In a miniature camera drone a 17 × 15 mm video board rides 2.0 mm above the main board, and two identical pieces between them must both carry it and cool it. They sit at (-3.2, -5.4) and (3.6, 5.4) mm from the video board's centre. The board turns 0.93 W into heat and should run no more than 20 K above the main board's copper. Board area is scarce, because chips stand around both places. The craft vibrates in flight and gets dropped. At two per drone, 200,000 are used each year.

Heat sets the area. For 20 K at 0.93 W, the pair may have 21.5 K/W, or 43 K/W each. With filled silicone of 3 W/m K across 2 mm, that takes 0.002 / (3 × 43) = 15.5 mm². I make each pad 5 × 4 mm, close to 20 mm², which gives about 34 K/W each and a 16 K drop for the pair. Going larger would take room from chips.

The thickness equals the 2.0 mm gap. The pad isn't squeezed, so good contact depends on the adhesive on both faces, which also holds the board without screws or posts. Soft silicone lets the board move slightly in a knock.

The shape is a plain rectangle with 0.5 mm corners, cut on a steel-rule die from gap-filler sheet.

The part in build123d (millimetres):

```python
"""Thermal pad. Filled silicone of 3 W/m K, adhesive on both faces: two carry the video board, and lead its heat into the main board."""

from build123d import *

PAD_L = 5
PAD_W = 4
PAD_T = 2
PAD_CORNER = 0.5

with BuildPart() as pad:
    with BuildSketch():
        RectangleRounded(PAD_L, PAD_W, PAD_CORNER)
    extrude(amount=PAD_T)

result = pad.part
```
